Foot of a six-axis arm; it also holds the arm's plugs. Datum: the centre of its underside, z up, y to the rear.
- Below: a steel plate with M16 threads at x = ±148, y = ±85 and 10 mm dowels at x = ±148, y = 0.
- Above, at z = 106: a reducer's output flange with a 165 mm rim and eight M12 threads on a 132 mm circle. It is screwed from below and sealed against grease.
- A turning 50 mm cable tube passes up the middle, in a 50 x 72 x 8 lip seal.
- Rear: a connector panel, 226 x 94 mm, at y = 200, centred at z = 52, with screws at ±106 and ±30 mm. Leads run from it to the tube.
- An M12 vent for the plug space, and two M12 lifting eyes.
- An 8 mm zeroing pin from above, 134 mm from the axis, at 108° from x.
- Peaks: 2,000 N m about z, 2,500 N m tilting.
- 12 a year, in metal dust.

One hollow casting does three jobs here: foot, reducer seat and plug box. A weldment would need many seams to keep dust out. Sand casting suits 12 a year, and ductile iron stands the jolt of an emergency stop better than grey iron.

The foot is 340 mm square and 28 mm thick. Under 2,500 N m of tilt a foot screw sees about 2,500 / (2 x 0.255) = 4.9 kN, little for an M16.

A drum tapers from 248 to 228 mm round a 204 mm room, so its wall thins from 22 to about 15 mm toward the top. At the two places where the plug box's room cuts into it, only about 8 mm are left up there. That is still enough: 2,500 N m of tilt pulls on it with about 2,500,000 / (3.14 x 110² x 8) = 8 N/mm². The top is 24 mm thick. It has a 4 mm deep seat that centres the reducer, a 72 mm bore for the seal and eight 13.5 mm holes.

The plug box grows out of the drum's rear and opens into it, so leads reach the tube without leaving the casting. The vent gets its own 40 mm pad, chilled in the mould so that the thread is sound. Seats, panel face and underside are milled.

The two lifting eyes are for the bare casting only. They take a sling about 70 mm above the underside, and the reducer and the whole arm lie higher, so on these two eyes the assembled arm would roll over. A warning alone wouldn't keep a hook out of them, so they are unscrewed as soon as the reducer is on, and M12 x 20 set screws, flush with the foot's top and held by thread locker, close their threads. These run right through the foot, so a screw driven deeper would press on the plate below and lift the foot off it. The assembled arm must hang from slings that hold it above its centre of gravity.

CAD program (build123d, mm):

```python
"""Arm base."""

import math
from functools import cache
from types import SimpleNamespace as Sizes
from build123d import *

PITCH = {3: 0.5, 4: 0.7, 5: 0.8, 6: 1, 8: 1.25, 10: 1.5, 12: 1.75, 16: 2, 20: 2.5, 24: 3}
TAP_DRILL = {3: 2.5, 4: 3.3, 5: 4.2, 6: 5, 8: 6.8, 10: 8.5, 12: 10.2, 16: 14, 20: 17.5, 24: 21}
CLEARANCE = {3: 3.4, 4: 4.5, 5: 5.5, 6: 6.6, 8: 9, 10: 11, 12: 13.5, 16: 17.5, 20: 22}
PILOT_PLAY = 0.08  # round the large pilots of the drive units
LEAD_IN = 0.6
DRAFT = 1.5
CUT = Mode.SUBTRACT
UP, DOWN = Location(), Rot(180, 0, 0)
FRONT = Rot(90, 0, 0)
ABOUT = Rot(0, 0, 180)
BOTH = (-1, 1)


def ring(count, circle, start=0.0, z=0.0, at=UP):
    """Places evenly spaced on a bolt circle. A place's z axis points to where the screw comes from."""
    return [at * Pos(0, 0, z) * Rot(0, 0, start + 360 * k / count) * Pos(circle / 2, 0, 0) for k in range(count)]


def grid(xs, ys, z=0.0, way=UP):
    return [Pos(x, y, z) * way for x in xs for y in ys]


def pair(half):
    return (-half, half)


def within(frames, places):
    """The places, in each of the frames."""
    return [frame * place for frame in (frames if isinstance(frames, list) else [frames]) for place in places]


def lifted(places, by):
    return [place * Pos(0, 0, by) for place in places]


J1_UNIT = Sizes(ratio=36.75, case=[(199, -14, 44), (250, 0, 24)], holes=(8, 228), screw=10, flange=(0, 24), seal=(181, 36, 44), bore=0,
                output=[(165, -10, 54), (185, 4, 30)], taps=(8, 132, 22.5), tap=(12, 24), spurs=(44, 58, -19, -11), input=[(70, -38, 10), (90, -4, 4)], hollow=56)
FOOT_W = 340
FOOT_T = 28
BASE_H = 110
BASE_CEILING = 86
FOOT_HOLES, FOOT_DOWELS = grid(pair(148), pair(85)), grid(pair(148), [0])
EYES = [Pos(s * 146, s * 146, FOOT_T) for s in BOTH]  # for the bare casting only: set screws replace the eyes once the reducer is on
BASE_VENT, BASE_VENT_PAD = Pos(60, 165, BASE_H), 40  # the connector box breathes through a capped membrane
PANEL_W = 226
PANEL_H = 94
PANEL = Pos(0, 200, 52) * ABOUT * FRONT
PANEL_HOLES = grid(pair(106), pair(30))
TURRET_Z = 160
J1_OUTPUT = Pos(0, 0, TURRET_Z) * DOWN
TUBE_SEAL_D = 72
TUBE_SEAL_W = 8
FLANGE_SCREWS = [Rot(0, 0, at + s * 16) * Pos(22, 0, 0) for at in (90, 180, 270) for s in BOTH]
ZERO_HOLE_D = 8.1
J1_ZERO, J2_ZERO, J3_ZERO = (Rot(0, 0, angle) * Pos(r, 0, 0) for angle, r in ((108, 134), (21, 107), (20, 100)))
CORE_STOCK = 8  # on the diameter
BASE_SEAT = ([Pos(0, 0, BASE_H)], J1_UNIT.output[0][0] + PILOT_PLAY, 4)
TUBE_SEAL_SEAT = ([Pos(0, 0, BASE_H - BASE_SEAT[2])], TUBE_SEAL_D, TUBE_SEAL_W + 1)


def block(x0, x1, y0, y1, z0, z1, mode=Mode.ADD, at=UP):
    with Locations(at * Pos((x0 + x1) / 2, (y0 + y1) / 2, (z0 + z1) / 2)):
        Box(abs(x1 - x0), abs(y1 - y0), abs(z1 - z0), mode=mode)


def rounds(stack, mode=Mode.ADD, at=UP, play=0.0):
    """Cylinders (diameter, from z, to z) on one axis."""
    for d, z0, z1 in stack:
        with Locations(*within(at, [Pos(0, 0, (z0 + z1) / 2)])):
            Cylinder(d / 2 + play, abs(z1 - z0) + 2 * play, mode=mode)


def boss(d, z0, z1, at=UP, mode=Mode.ADD):
    """A cast boss with its draft, d across at its end z1."""
    with Locations(*within(at, [Pos(0, 0, z0) * (UP if z1 > z0 else DOWN)])):
        Cone(d / 2 + abs(z1 - z0) * math.tan(math.radians(DRAFT)), d / 2, abs(z1 - z0), align=(Align.CENTER, Align.CENTER, Align.MIN), mode=mode)


def drill(places, d, depth, rise=0.0):
    rounds([(d, -depth, rise)], CUT, places)


def tap(places, d, depth, through=False):
    """A blind thread is drilled two and a half pitches deeper."""
    drill(places, d, depth)
    if not through:
        drill(places, TAP_DRILL[d], depth + 2.5 * PITCH[d])


def seat(places, d, depth):
    """A bore with a lead-in at its mouth."""
    drill(places, d, depth)
    with Locations(*lifted(places, -LEAD_IN)):
        Cone(d / 2, d / 2 + LEAD_IN, LEAD_IN, align=(Align.CENTER, Align.CENTER, Align.MIN), mode=CUT)


def outline(points, radii=()):
    """A polygon, with the corners (index, radius) rounded."""
    with BuildSketch() as sketch:
        Polygon(*points, align=None)
        for k, r in radii:
            fillet(sketch.vertices().sort_by_distance((*points[k], 0))[0], r)
    return sketch.sketch


def oblong(length, width, radius=0.0, centre=(0, 0)):
    with BuildSketch() as sketch, Locations(centre):
        RectangleRounded(length, width, radius) if radius else Rectangle(length, width)
    return sketch.sketch


def prism(sketch, z0, z1, at=UP, mode=Mode.ADD, taper=0.0):
    face = (at * Pos(0, 0, z0) * sketch).faces()
    way = Plane(at).z_dir * (1 if z1 > z0 else -1)
    extrude([f if f.normal_at().dot(way) > 0 else -f for f in face], amount=abs(z1 - z0), taper=taper, mode=mode)


def turned(stack, bore=(), lead_in=0.5):
    """A turned body from stacks of (diameter, from z, to z) with z rising; a pair of diameters is a taper. Edges that stand out get a lead-in."""
    side = lambda steps: [p for d, z0, z1 in steps for p in zip((v / 2 for v in (d if isinstance(d, tuple) else (d, d))), (z0, z1))]
    inner = side(bore) if bore else []
    if not inner or inner[0][1] > stack[0][1]:
        inner = [(0, stack[0][1])] + [(0, p[1]) for p in inner[:1]] + inner
    if inner[-1][1] < stack[-1][2]:
        inner += [(0, inner[-1][1]), (0, stack[-1][2])]
    corners = [Vector(*p) for p in dict.fromkeys(side(stack) + inner[::-1])]
    points = []
    for before, corner, after in zip(corners[-1:] + corners, corners, corners[1:] + corners[:1]):
        a, b = corner - before, after - corner
        proud = corner.X > 0 and a.normalized().cross(b.normalized()).Z > 0.95 and min(a.length, b.length) > 2.5 * lead_in
        points += [corner - a.normalized() * lead_in, corner + b.normalized() * lead_in] if proud and lead_in else [corner]
    revolve(Plane.XZ * outline([(p.X, p.Y) for p in points]), Axis.Z)


def is_hollow(edge, part):
    """Whether the edge is an inside corner."""
    point = edge @ 0.5
    first, *others = (face.normal_at(point) for face in part.faces() if any(edge.is_same(side) for side in face.edges()))
    return bool(others) and first.dot(others[0]) < 0.97 and all(part.is_inside(point + (first - others[0]) * s) for s in BOTH)


def output_face(u):
    return max(z1 for d, z0, z1 in u.output)


def output_holes(u):
    return ring(*u.taps, output_face(u)) if u.taps else lifted(FLANGE_SCREWS, output_face(u))


@cache
def base_skin():
    with BuildPart() as skin:
        prism(oblong(FOOT_W, FOOT_W, 25), 0, FOOT_T, taper=DRAFT)
        turned([((248, 228), FOOT_T - 1, BASE_H)], lead_in=0)
        prism(oblong(PANEL_W + 8, 170, 6, (0, 135)), 0, BASE_H - 7, taper=DRAFT)  # connector box
        boss(BASE_VENT_PAD, -10, 0, BASE_VENT)
        block(-FOOT_W, FOOT_W, PANEL.position.Y, FOOT_W, 0, BASE_H, CUT)
        fillet([edge for edge in skin.edges() if is_hollow(edge, skin.part)], 3)
    return skin.part


@cache
def base_room():
    with BuildPart() as room:
        rounds([(204, -25, BASE_CEILING)])
        fillet(room.edges().sort_by(Axis.Z)[-1], 8)
        rounds([(TUBE_SEAL_D - CORE_STOCK, 0, BASE_H + 20)])
        prism(oblong(PANEL_W - 28, PANEL_H - 14, 6, (0, PANEL.position.Z)), -PANEL.position.Y - 30, -130, FRONT)
        prism(oblong(PANEL_W - 28, BASE_CEILING - 12, 6, (0, BASE_CEILING / 2 + 6)), -130, -20, FRONT)
    return room.part


with BuildPart() as base:
    add(base_skin())
    add(base_room(), mode=CUT)
    seat(*BASE_SEAT)
    seat(*TUBE_SEAL_SEAT)
    drill([J1_ZERO * Pos(0, 0, BASE_H)], ZERO_HOLE_D, 13)
    drill(within(J1_OUTPUT, output_holes(J1_UNIT)), CLEARANCE[12], 0, BASE_H - BASE_CEILING)
    drill(lifted(FOOT_HOLES, FOOT_T), CLEARANCE[16], FOOT_T)
    drill(lifted(FOOT_DOWELS, FOOT_T), 10, FOOT_T)
    tap(EYES, 12, FOOT_T, through=True)
    tap([BASE_VENT], 12, BASE_H - BASE_CEILING, through=True)
    tap(within(PANEL, PANEL_HOLES), 5, 12)

result = base.part
```
